A portable charcoal grill needs a middle body between its bowl and its lid, 20,000 a year, hot inside and rained on outside. Heights are from the top of the bowl's rim, which is flat at radius 154.3 to 156.6 mm and has a lip of 159 mm outside radius, 6.5 mm deep: the lid seats 46.1 mm up at radius 156.5 mm, and its edge, 161.8 mm in inside radius, hangs 5.7 mm below that seat. At three stations 120° apart, two 3 mm rivets at 18.2 and 28.7 mm hold a latch outside and a grate bracket inside, each latch pulling upward with up to 120 N as it closes; below each, a 2 mm wire bar, 24 mm wide, must hook on near radius 156 mm and draw this body down with 80 N, pulling up to 35° off vertical as it closes. A 297 mm grate must drop in from above.

One strip of 0.6 mm stainless 304 can do all this: it is pierced, cropped, rolled, butt welded and then profiled with rollers. The weld lies 11° from the nearest rivets, about 30 mm along the wall, so no hole cuts it.

The wall is 308 mm across outside, which leaves the grate 4.9 mm all round. At the foot it steps out over the bowl's rim and down into a skirt. Between wall and skirt lies a gutter for the wire bars. Its outer side rises at 35°, as steep as the bars ever pull, to a rounded crest 1.5 mm high, so a bar is held while it draws.

The skirt's edge is folded inward by 4 mm, and the top is curled outward into a 6.6 mm bead. Both hide the raw edge and stiffen thin sheet. The bead is also the lid's seat; at 160 mm radius it clears the lid's edge by 1.8 mm.

CAD program (OpenSCAD, mm):

```openscad
// Ring. Z = 0 is the gutter's floor, 0.6 mm above the top of the bowl's rim.

$fn = 96;
RING_FN = 360; // facets around the ring
BEND_STEP = 7.5; // degrees per facet in the section's bends

LID_T = 0.7;
// the wire bars hook in behind the crest
GUTTER_R = 156.5;
GUTTER_BEND = 1.6;
GUTTER_RAMP = 35;
STATIONS = [90, 210, 330]; // latches and grate brackets
RING_R = 154;
RING_H = 45.5;
RING_Z = 282.5;
BEAD_D = 6.6;
RING_T = 0.6;
RING_BEND = 1.6;
BEAD_CURL = 250;
SKIRT_R = 161.5;
SKIRT_H = 8;
HEM_L = 4; // the skirt's edge is folded inward
// degrees; the butt weld is drawn as a hairline gap
SEAM_AT = 79;
SEAM_GAP = 0.04;
RIVET_HOLE = 3.1;
RIVETS = [-3.5, -14];
BAIL_D = 2;
UPPER_DRAW = 15.6;
UPPER_PIN_Z = RING_Z + RING_H + LID_T + BAIL_D / 2 - UPPER_DRAW;

// The points of a bend from one angle to the other.
function bend(centre, radius, start, end) =
    let (n = ceil(abs(end - start) / BEND_STEP))
    [for (i = [0:n])
        let (a = start + (end - start) * i / n)
        centre + radius * [cos(a), sin(a)]];

// Hem, skirt, crest, gutter, wall and rolled bead.
module ring_section() {
    fold = 1.5 * RING_T;
    crest = (SKIRT_R - GUTTER_R) * tan(GUTTER_RAMP);
    crest_r = RING_BEND + RING_T;
    crest_y = crest - crest_r * tan((90 + GUTTER_RAMP) / 2);
    gutter_x = GUTTER_R - GUTTER_BEND * tan(GUTTER_RAMP / 2);
    bead_r = BEAD_D / 2 - RING_T;
    hem_x = SKIRT_R - 2 * fold;
    hem_top = fold - SKIRT_H + HEM_L;

    // centre, radius on the outside, radius on the other face, start and end angle
    bends = [
        [[SKIRT_R - fold, fold - SKIRT_H], fold, fold - RING_T, 180, 360],
        [[SKIRT_R - crest_r, crest_y], crest_r, RING_BEND, 0, 90 + GUTTER_RAMP],
        [[gutter_x, GUTTER_BEND], GUTTER_BEND, GUTTER_BEND + RING_T, 270 + GUTTER_RAMP, 270],
        [[RING_R + RING_BEND, RING_BEND], RING_BEND, RING_BEND + RING_T, 270, 180],
        [[RING_R + bead_r, RING_H - BEAD_D / 2], bead_r, BEAD_D / 2, 180, 180 - BEAD_CURL],
    ];

    polygon(concat(
        [[hem_x, hem_top]],
        [for (b = bends) each bend(b[0], b[1], b[3], b[4])],
        [for (i = [len(bends) - 1:-1:0])
            let (b = bends[i])
            each bend(b[0], b[2], b[4], b[3])],
        [[hem_x + RING_T, hem_top]]
    ));
}

module punches() {
    for (y = RIVETS)
        translate([RING_R, 0, UPPER_PIN_Z - RING_Z + y])
            rotate([0, 90, 0])
                cylinder(h = 12, d = RIVET_HOLE, center = true);
}

module ring() {
    difference() {
        rotate([0, 0, SEAM_AT + SEAM_GAP / 2])
            rotate_extrude(angle = 360 - SEAM_GAP, $fn = RING_FN)
                ring_section();

        for (azimuth = STATIONS)
            rotate([0, 0, azimuth])
                punches();
    }
}

ring();
```
